- Body of the sliding nose that holds a track's front idler. x forward from the rear axle, z up from the floor.
- Slides on a beam 250 mm wide, top at z 422, upper corners rounded to 20 mm, front end at x 1485. Travel: 65 mm back, 20 mm ahead.
- Holds a guide key in each side: x 1265 to 1452, 64 mm high at z 320, front end round.
- Idler axle at x 1650, z 255, with an M16 bolt a side. It pushes back with up to 90 kN; separate plates, welded inside each side, take this to the keys.
- The belt's horns, 100 mm wide overall, pass above: lowest at about z 455 at x 1400 and z 420 at x 1510.
- A fixed arm below has its top at z 212.
- Mud, stones; 240 a year.

A channel turned upside down wraps the beam on three sides and sheds stones. I laser-cut it from 8 mm S355 and fold it twice. Inside it is 254 mm wide with its roof at z 424, so it has 2 mm of play a side and on top. Its 12 mm inner bends lie outside the beam's 20 mm corners.

It starts at x 1165 and overlaps the beam by 320 mm, which keeps the idler from swinging out of line. The lower edge at z 222 passes 10 mm over the fixed arm.

The roof's upper face is at z 432, and at x 1510 the horns come lower than that. A notch 130 mm wide, from x 1400 to the front edge, lets them through with 15 mm a side. Ahead of the roof only the cheeks run on, to a 17.5 mm hole at the axle; they are arched underneath.

Each key sits in a window of its own shape, 0.25 mm larger all round, and is plug-welded from outside. A rear edge at x 1265, like the key's, would leave no gap behind the key, so the window starts at x 1264.75.

CAD program (build123d, mm):

```python
"""Nose hood."""

from build123d import *

FRONT_AXLE = (1650, 255)
BEAM_HALF, WALL, BEND_R = 125, 8, 12
EDGE_BREAK = 0.3
TOP_Z = 422
AXLE_HOLE = 17.5
SLIDE_PLAY = 2
WELD_GAP = 0.25
HOOD_IN, HOOD_UNDER = BEAM_HALF + SLIDE_PLAY, TOP_Z + SLIDE_PLAY
HOOD_X, HOOD_END, HOOD_Z = 1165, 1510, 222
HOOD_FOLD_Z = HOOD_UNDER - BEND_R
HOOD_ARCH = [(1558, HOOD_Z), (1512, 298, 8), (1474, 300, 8), (1474, HOOD_Z)]
HOOD_NOTCH_X, HOOD_NOTCH_W = 1400, 130
FORK = [(1538, 386, 15), (1570, 406, 20), (1706, 340, 25), (1696, 232, 30), (1640, 212, 30), (1580, 212, 15)]
KEY_X = (1265, 1452)
KEY_Z = 320
KEY_H = 64


def outline(corners, plane=Plane.XY):
    """A face through corners (u, v) or (u, v, radius)."""
    with BuildSketch(plane) as face:
        with BuildLine():
            Polyline(*[c[:2] for c in corners], close=True)
        make_face()
        for u, v, radius in (c for c in corners if len(c) > 2):
            fillet(face.vertices().sort_by_distance((u, v, 0))[0], radius)
    return face.sketch


def channel(half, top, right_z, left_z):
    """The section of a folded plate, open below, on YZ."""
    outer, inner, under = BEND_R + WALL, half - WALL, top - WALL
    return outline([(-half, right_z), (-half, top, outer), (half, top, outer), (half, left_z), (inner, left_z), (inner, under, BEND_R), (-inner, under, BEND_R), (-inner, right_z)], Plane.YZ)


def cut_rim(folded):
    """The edges where the outline and the windows of a folded plate meet its two sides; round holes keep their sharp edges."""
    sides = folded.faces().filter_by(lambda face: 2 * face.area > WALL * sum(edge.length for edge in face.edges()))
    edges = [edge for face in sides for wire in face.wires() if len(wire.edges()) > 1 for edge in wire.edges()]
    return [edge for edge in edges if sum(map(edge.is_same, edges)) == 1]


def key_outline(gap):
    (x0, x1), half = KEY_X, KEY_H / 2 + gap
    with BuildSketch() as face:
        add(outline([(x0 - gap, KEY_Z - half, 8 + gap), (x1 - KEY_H / 2, KEY_Z - half), (x1 - KEY_H / 2, KEY_Z + half), (x0 - gap, KEY_Z + half, 8 + gap)]))
        with Locations((x1 - KEY_H / 2, KEY_Z)):
            Circle(half)
    return face.sketch


def hood_cheek():
    tongue = [(HOOD_END, HOOD_FOLD_Z - 4), (FORK[1][0], HOOD_FOLD_Z - 4, FORK[1][2]), FORK[2], (FORK[3][0], HOOD_Z, FORK[3][2] + 10)]
    with BuildSketch() as cheek:
        add(outline([(HOOD_X, HOOD_Z, 8), (HOOD_X, HOOD_FOLD_Z), (HOOD_END, HOOD_FOLD_Z), *tongue, *HOOD_ARCH]))
        add(key_outline(WELD_GAP), mode=Mode.SUBTRACT)
        with Locations(FRONT_AXLE):
            Circle(AXLE_HOLE / 2, mode=Mode.SUBTRACT)
    return cheek.sketch


def hood_notch():
    """Room for the horns of the belt."""
    with BuildSketch() as notch:
        with Locations((HOOD_END, 0)):
            SlotOverall(2 * (HOOD_END - HOOD_NOTCH_X), HOOD_NOTCH_W)
    return notch.sketch


with BuildPart() as hood:
    extrude(Pos(X=HOOD_X) * channel(HOOD_IN + WALL, HOOD_UNDER + WALL, HOOD_FOLD_Z, HOOD_FOLD_Z), HOOD_END - HOOD_X)
    extrude(hood_notch(), HOOD_UNDER + 2 * WALL, mode=Mode.SUBTRACT)
    for offset in (HOOD_IN, -HOOD_IN - WALL):
        extrude(Plane.XZ.offset(offset) * hood_cheek(), WALL)
    chamfer(cut_rim(hood.part), EDGE_BREAK)

result = hood.part
```
